- Runs on hard indoor floors under a cat toy, quietly and with grip, and shouldn't hold hair.
- Datum: the wheel's middle plane; z outward. The axle is 19.5 mm above the floor.
- Hub: rim 29.6 mm across, from z = -3.9 to 2.7. Outside it is a groove from z = 2.7 to 3.6, down to radius 13.2, with six notches 3.1 wide that go deeper.
- Hubcap: edge 29.8 across, closes the groove at z = 3.6 and is fitted after the tyre.
- The toy's body comes to 4.8 mm inward of the datum.
- Drive: 6 mN m at most, up to 1.4 m/s. A foot on the toy presses each wheel with 50 N.
- Must stay on without glue. Two a toy, so 400,000 a year.

Grip, quiet running and a stretch over the rim all call for an elastomer. TPU can be injection moulded in the short cycles that 400,000 a year needs.

The section is a circle of 8.6 mm, which makes the wheel 39 mm across and leaves at least 0.5 mm to the body at the side. The tread is plain, so there are no grooves to catch hair.

The bore is 29 mm on a 29.6 mm rim, and that 2% of stretch holds the tyre snug. The drive's pull at the floor is only 6 / 19.5 = 0.3 N, but a paw can drag harder. A tongue 0.9 mm thick therefore lies in the hub's groove, where the cap traps it, and six keys, 3 mm wide and 1.1 mm deep, stop the tyre from creeping round.

Beyond the tongue the bore opens to 29.8 mm to take the cap's edge. The mould parts at the tread's crown.

The model, in FreeCAD:

```python
"""Tyre."""

import math

import FreeCAD as App
import Part
from FreeCAD import Vector

WHEEL_D, TYRE_WIDTH, TYRE_W = 39, 8.6, 19.2
RIM_R = 14.8
TYRE_STRETCH = 0.6
TYRE_KEYS, TYRE_KEY_WIDTH, TYRE_KEY_DEPTH = 6, 3, 1.1
WEB_W, WEB_T = 20.4, 1.5
TONGUE_R = 13.3
CAP_SEAT_W = 22.8
CAP_R = 14.9

half = TYRE_WIDTH / 2
centre_r = WHEEL_D / 2 - half
inner_r = RIM_R - TYRE_STRETCH / 2
seat_z = CAP_SEAT_W - TYRE_W
tongue_z = WEB_W + WEB_T - TYRE_W

# Half section in the YZ plane, so that the seam lies within a key
bottom = Vector(0, inner_r, -math.sqrt(half**2 - (inner_r - centre_r)**2))
top = Vector(0, CAP_R, math.sqrt(half**2 - (CAP_R - centre_r)**2))
# The tongue that lies between hub and cap
inside = Part.makePolygon([
    bottom,
    Vector(0, inner_r, tongue_z),
    Vector(0, TONGUE_R, tongue_z),
    Vector(0, TONGUE_R, seat_z),
    Vector(0, CAP_R, seat_z),
    top,
])
tread = Part.Arc(top, Vector(0, WHEEL_D / 2, 0), bottom).toShape()
profile = Part.Face(Part.Wire(inside.Edges + [tread]))
tyre = profile.revolve(Vector(0, 0, 0), Vector(0, 0, 1), 360)

key = Part.makeBox(2 * TYRE_KEY_DEPTH, TYRE_KEY_WIDTH, seat_z - tongue_z,
                   Vector(TONGUE_R - TYRE_KEY_DEPTH, -TYRE_KEY_WIDTH / 2, tongue_z))
keys = [key.rotated(Vector(0, 0, 0), Vector(0, 0, 1), 30 + i * 360 / TYRE_KEYS)
        for i in range(TYRE_KEYS)]

result = tyre.multiFuse(keys).removeSplitter()
Part.show(result)
```
